Beside each drive sprocket of a tracked robot, two of these parts hold an outer bracket 77 mm from the hull's wall. M5 screws enter from both ends, through 9.5 mm of wall and through the 4 mm bracket. The nearer one stands 51.1 mm from the sprocket's axis. The sprocket's teeth are 4 mm wide, centred 48 mm from the wall, and sweep a radius of 44.9 mm. The other one also passes through plastic track guides with 11.8 mm holes. The bracket's end bears 150 N across the pair. Stones and mud get in here, and students fit them without drawings. At 100 robots a year, 400 are needed.

The sprocket's teeth decide this part. A 10 mm hexagon bar passes the 11.8 mm holes and gives a spanner its grip, but its corners would leave the teeth only about 0.4 mm. So the bar is turned down to 8 mm where they pass, which opens the gap to 2.2 mm.

The neck is 8 mm wide, from 44 to 52 mm, with 2 mm on each side of the teeth. A second neck at 25 to 33 mm mirrors it, so the post can't be fitted the wrong way round.

It is 77 mm long, in free-cutting steel, faced and tapped M5, 14 mm deep, at both ends. Both threads end well before the necks.

With 75 N on each post as a cantilever, the neck nearer the wall sees 75 × 52 / 50 = 78 MPa, and the end moves about 0.12 mm. The steel bears that easily.

The part in CadQuery (millimetres):

```python
"""Rear post."""

import math
import cadquery as cq

PITCH_OF = {3: 0.5, 4: 0.7, 5: 0.8, 6: 1, 8: 1.25, 10: 1}  # coarse, but for M10
TRACK_U = 48
BRACKET_U = 77
POST_FLATS, POST_THREAD = 10, 14  # the bar across its flats, and the depth of thread in each end
NECK_D, NECK_W = 8, 8  # lets the sprocket's teeth pass a rear post, whichever way round that is fitted


def corners(flats):
    return flats / math.cos(math.radians(30))


REAR_POST_L = BRACKET_U
NECK_U = TRACK_U - NECK_W / 2
REAR_POST_STEPS = [0, REAR_POST_L - NECK_U - NECK_W, REAR_POST_L - NECK_U, NECK_U, NECK_U + NECK_W, REAR_POST_L]
REAR_POST = [(NECK_D, a, b, 0) if k % 2 else (corners(POST_FLATS), a, b, 0.7) for k, (a, b) in enumerate(zip(REAR_POST_STEPS, REAR_POST_STEPS[1:]))]


def contour(steps):
    """Radius and z along a stepped round face, with its proud corners chamfered."""
    points = []
    for d, start, end, edge in steps:
        if edge:
            points += [(d / 2 - edge, start), (d / 2, start + edge), (d / 2, end - edge), (d / 2 - edge, end)]
        else:
            points += [(d / 2, start), (d / 2, end)]
    return points


def turned(points):
    """Revolves a contour, closed along the axis, about Z."""
    outline = [(0, points[0][1]), *points, (0, points[-1][1])]
    return cq.Workplane("XZ").polyline(outline).close().revolve(360, (0, 0, 0), (0, 1, 0))


def tap_drill(m, depth):
    """Size and depth of the drilled hole under a blind thread."""
    return round(m - PITCH_OF[m], 1), depth + 3 * PITCH_OF[m]


def tapped(m, depth):
    """Goes down from z = 0 and ends in the drill's point."""
    drill_d, drill_depth = tap_drill(m, depth)
    point = drill_d / 2 * math.tan(math.radians(20))
    return (
        cq.Workplane("XZ")
        .polyline([
            (0, 0),
            (m / 2, 0),
            (m / 2, -depth),
            (drill_d / 2, -depth),
            (drill_d / 2, -drill_depth),
            (0, -drill_depth - point),
        ])
        .close()
        .revolve(360, (0, 0, 0), (0, 1, 0))
    )


# Turned from hexagon bar, with a thread in each end
bar = cq.Workplane("XY").polygon(6, corners(POST_FLATS)).extrude(REAR_POST_L)
hole = tapped(5, POST_THREAD)

result = (
    turned(contour(REAR_POST))
    .intersect(bar)
    .cut(hole.rotate((0, 0, 0), (1, 0, 0), 180))
    .cut(hole.translate((0, 0, REAR_POST_L)))
)
```
